A small fixed point is needed for the spring that centres the pawl in a hose reel's latch. It sits in a 6 mm hole through a 10 mm steel plate. The plate is screwed with its back against another sheet, which ends about 40 mm short of this hole. The hose guide's arm passes 3 mm behind the plate, so nothing may stand out there.

The spring has a hook of 1 mm wire and pulls sideways, parallel to the plate, in a plane 7 mm in front of it. The pull is below 20 N and swings by up to 20° to either side when the pawl leans. The hook must not creep along or slip off. The latch is greased, but the reel lives outdoors. Quantity: 3,000 a year.

A plain turned pin does this. At 20 N and 7 mm the bending at the plate is 140 N·mm, about 7 MPa in a 6 mm pin, so strength decides nothing. I choose free-cutting steel 11SMnPb30 for quick turning, with zinc plating.

The pin is 6.03 mm in diameter and presses into the 6 mm hole, so it needs no thread or nut. The hole must be H7 (6.000 to 6.012 mm) and the pin 6.018 to 6.030 mm over its zinc, which leaves 0.006 to 0.030 mm of interference. It is 19.5 mm long: 10 mm stands out in front, and the back end stops 0.5 mm inside the plate. That end is chamfered to start the press fit.

A neck 4 mm in diameter and 2 mm wide is centred on the spring's plane. It holds the 1 mm wire with room to swing, and a 2 mm head remains in front to keep the hook on.

The model, in CadQuery:

```python
"""Spring anchor.

The pin's axis is Z, which runs toward the plate's back. The plate's front is at z = 97 and its back at z = 107.
"""

import cadquery as cq

WEB = 107  # back of the plate
BOSS_TO = 87
LATCH_T = 6
SHANK_TO = WEB - 0.5
PRESS_FIT = 0.03
ANCHOR_D = 6
NECK_D = 4
NECK_W = 2


def turned(outline):
    """A round body from a closed list of (diameter, z)."""
    return (
        cq.Workplane("XZ")
        .polyline([(d / 2, z) for d, z in outline])
        .close()
        .revolve(360, (0, 0, 0), (0, 1, 0))
    )


def ring(outer, inner, start, end):
    return (
        cq.Workplane("XY", origin=(0, 0, start))
        .circle(outer / 2)
        .circle(inner / 2)
        .extrude(end - start)
    )


COIL_Z = BOSS_TO + LATCH_T / 2
ANCHOR = [(ANCHOR_D - 1, BOSS_TO), (ANCHOR_D + PRESS_FIT, BOSS_TO + 0.5), (ANCHOR_D + PRESS_FIT, SHANK_TO - 1), (ANCHOR_D - 0.6, SHANK_TO)]
NECK = (NECK_D, COIL_Z - NECK_W / 2, COIL_Z + NECK_W / 2)


def grooved(outline, *grooves):
    post = turned([(0, outline[0][1]), *outline, (0, outline[-1][1])])
    for groove in grooves:
        post = post.cut(ring(30, *groove))
    return post


result = grooved(ANCHOR, NECK)
```
